A robot's forearm is a steel tube, 101.6 mm across with a 4 mm wall, and this part ends it so that the wrist can be unbolted. The wrist's flat face has four M8 threads at (±13, ±62) from the tube's axis and a 6 mm pin at (0, 62) that sets its angle. A sleeve of 70 mm diameter stands 10 mm out of that face and centres the joint; shafts run through it. The screws must be reached from the tube's side. At its peak the joint bends with about 300 N m and twists with 350 N m. Plan for 150 a year.

The flange is welded to the tube, so it is S355, milled from 25 mm plate to a thickness of 15 mm, or 19 mm over its spigot. Round the tube it is a 110 mm disc, which leaves a 4 mm ledge for the weld. Two ears, 50 mm wide and 146 mm over both, carry the screws. Their heads clear the tube by 6 mm, so a key reaches them past the weld. A full disc of 146 mm would only add weight at the forearm's end.

A 93 mm spigot, 4 mm high, holds the flange central in the tube for welding. The 70 mm bore fits the sleeve. The pin enters a slot 6 mm wide and 7 mm long that points at the bore, so it sets the angle and leaves the centring to the sleeve. Twist puts 350 / 0.063 / 4 = 1.4 kN on each screw. Face, bore and slot are finished after welding.

The part in build123d (millimetres):

```python
"""Ear flange. The joint face lies on z = 0, with the tube toward +z. y runs against the brief's, so the slot for the pin at (0, 62) is at y = -62."""

from collections import namedtuple
from build123d import *

PITCH = {3: 0.5, 4: 0.7, 5: 0.8, 6: 1, 8: 1.25, 10: 1.5}  # ISO 261 coarse
CLEAR = {3: 3.4, 4: 4.5, 5: 5.5, 6: 6.6, 8: 9, 10: 11}  # ISO 273 medium
SINK = {4: 8, 5: 10, 6: 11, 8: 15, 10: 18}  # DIN 974 counterbores
LEAD = 0.5  # lead-in chamfer of seats, spigots and shaft ends
DOWEL_D = 6
DowelSlot, DOWEL_SLOT_PLAY = namedtuple("DowelSlot", "face at angle d depth through", defaults=(True,)), 1
DOWN = (Align.CENTER, Align.CENTER, Align.MAX)
Holes = namedtuple("Holes", "kind face points d depth through sink", defaults=(False, None))


def four(x, y, centre=(0, 0)):
    return [(centre[0] + i * x, centre[1] + j * y) for i, j in ((1, 1), (-1, 1), (-1, -1), (1, -1))]


def top(z):
    return Plane.XY.offset(z)


def under(z):
    return Plane((0, 0, z), x_dir=(1, 0, 0), z_dir=(0, 0, -1))


def clear(face, points, screw, depth, sunk=0):
    return Holes("drill", face, points, CLEAR[screw], depth, True, (SINK[screw], sunk) if sunk else None)


def seat(face, d, depth, through=False, at=(0, 0)):
    """An H7 bore with a lead-in."""
    return Holes("seat", face, [at], d, depth, through)


TUBE_D, TUBE_WALL, TUBE_SPIGOT_H, TUBE_PLAY = 101.6, 4, 4, 0.6  # precision tube EN 10305-1
TUBE_SPIGOT = TUBE_D - 2 * TUBE_WALL - TUBE_PLAY
EAR_T = 15
EAR_D = 110
EAR_W = 50
EAR_H = 146
EAR_R = 9
EAR_DOWEL = (0, 62)
EAR_SCREWS = four(13, EAR_DOWEL[1])
SLEEVE_D = 70
EAR_HOLES = [
    seat(under(0), SLEEVE_D, EAR_T + TUBE_SPIGOT_H, True),
    clear(top(EAR_T), EAR_SCREWS, 8, EAR_T),
]
EAR_SLOT = DowelSlot(under(0), EAR_DOWEL, 90, DOWEL_D, EAR_T)


def drill(patterns):
    """Cuts hole patterns into the part that is being built."""
    for p in patterns:
        with Locations(*[p.face.location * Pos(x, y) for x, y in p.points]):
            Cylinder(p.d / 2, p.depth, align=DOWN, mode=Mode.SUBTRACT)
            if p.sink:
                Cylinder(p.sink[0] / 2, p.sink[1], align=DOWN, mode=Mode.SUBTRACT)
            if p.kind == "tap" and not p.through:
                Cylinder((p.d - PITCH[p.d]) / 2, p.depth + 2 * PITCH[p.d], align=DOWN, mode=Mode.SUBTRACT)
            if p.kind == "seat":
                Cone(p.d / 2, p.d / 2 + LEAD, LEAD, align=DOWN, mode=Mode.SUBTRACT)


def chamfered(profile):
    """The corners of a turned outline, with its chamfers."""
    points = []
    for before, (r, z, *size), after in zip(profile[-1:] + profile, profile, profile[1:] + profile[:1]):
        ends = [Vector(r, z) + (Vector(*p[:2]) - Vector(r, z)).normalized() * size[0] for p in (before, after)] if size else [Vector(r, z)]
        points += [(p.X, p.Y) for p in ends]
    return points


def lathe_sketch(profile, plane=Plane.XZ):
    with BuildSketch(plane) as outline:
        Polygon(*chamfered(profile), align=None)
    return outline.sketch


def dowel_slot(slot):
    with BuildSketch(slot.face) as outline:
        with Locations(slot.at):
            SlotCenterToCenter(DOWEL_SLOT_PLAY, slot.d, rotation=slot.angle)
    return outline.sketch


def spigot(d, z, h):
    """A spigot with its lead-in, standing on z; h is negative if it hangs."""
    return lathe_sketch([(0, z), (d / 2, z), (d / 2, z + h, LEAD), (0, z + h)])


def ear_outline():
    with BuildSketch() as outline:
        Circle(EAR_D / 2)
        RectangleRounded(EAR_W, EAR_H, EAR_R)
        fillet([outline.vertices().sort_by_distance(p)[0] for p in four(EAR_W / 2, EAR_D / 2)], EAR_R)
    return outline.sketch


with BuildPart() as flange:
    extrude(ear_outline(), amount=EAR_T)
    revolve(spigot(TUBE_SPIGOT, EAR_T, TUBE_SPIGOT_H), Axis.Z)
    drill(EAR_HOLES)
    extrude(dowel_slot(EAR_SLOT), amount=-EAR_SLOT.depth, mode=Mode.SUBTRACT)

result = flange.part
```
